In the sprung ankle of an exoskeleton, an arm pushes on a die spring through a screw with a ball point, and this piece spreads that push over the spring's end. The spring fits a 25 mm hole, has a 12.5 mm bore and takes up to 1,500 N; measured from its end face, the ball's centre must lie 5 mm above, on the axis, and the ball has a radius of 3.5 mm. As the ankle swings, through up to 25 degrees, the arm tilts against the spring, so the contact has to swivel under load without wearing loose. Four go into each machine, 400 a year.

All the force passes through a thin ring where the ball sits, and it rubs there at every step. That calls for a hardened surface: 42CrMo4, turned from bar and then hardened.

The socket is a 90 degree cone, which centres the ball and leaves it free to swivel. A 3.5 mm ball touches it on a ring about 5 mm across and 2.5 mm above the spring's face, just inside the cone's 3 mm rim. That puts the ball's centre at 5 mm.

A 24 mm flange covers the spring's end coil without standing out past it. It is 1.5 mm thick at the rim and rises to 3 mm round the socket, where the load enters.

Below, a spigot of 11.5 mm reaches 8 mm into the 12.5 mm bore and keeps the cap on when the spring leans. Its tip is tapered for entry, and a 0.6 mm fillet joins it to the flange.

The part in build123d (millimetres):

```python
"""Spring cap."""

import math
from build123d import *

SPRING_D = 25
SPRING_BORE = 12.5
BALL_R, CAP_DROP = 3.5, 5  # each spring's cap swivels on a screw's ball point


def sin(angle):
    return math.sin(math.radians(angle))


def cos(angle):
    return math.cos(math.radians(angle))


def polar(radius, angle, about=(0, 0)):
    return about[0] + radius * cos(angle), about[1] + radius * sin(angle)


def heading(a, b):
    """Direction of the tangent from circle a to circle b, each (x, y, r); r < 0 turns right."""
    dx, dy = b[0] - a[0], b[1] - a[1]
    return math.degrees(math.atan2(dy, dx) + math.asin((a[2] - b[2]) / math.hypot(dx, dy)))


def touch(circle, direction):
    return polar(circle[2], direction - 90, circle)


def wrap(*circles):
    """Outline of tangents and arcs, anticlockwise round circles (x, y, r); r < 0 is hollow."""
    after = circles[1:] + circles[:1]
    ways = [heading(a, b) for a, b in zip(circles, after)]
    with BuildSketch() as sketch:
        with BuildLine():
            for k, (a, b) in enumerate(zip(circles, after)):
                turn = (ways[k] - ways[k - 1]) % math.copysign(360, a[2])
                if a[2]:
                    CenterArc(a[:2], abs(a[2]), ways[k - 1] - math.copysign(90, a[2]), turn)
                Line(touch(a, ways[k]), touch(b, ways[k]))
        make_face()
    return sketch.sketch


def spin(profile, mode=Mode.ADD):
    """Revolves a profile about z: corners (radius, z), or arcs about (radius, z, r) as in wrap."""
    revolve(Plane.XZ * wrap(*((*corner, 0)[:3] for corner in profile)), Axis.Z, mode=mode)


r, rim, apex = SPRING_BORE / 2 - 0.5, SPRING_D / 2 - 0.5, CAP_DROP - BALL_R / sin(45)
with BuildPart() as cap:
    spin([(0, -8), (r - 1, -8), (r, -6), (r + 0.6, -0.6, -0.6), (rim, 0), (rim, 1.5), (5, 3), (3 - apex, 3), (0, apex)])

result = cap.part
```
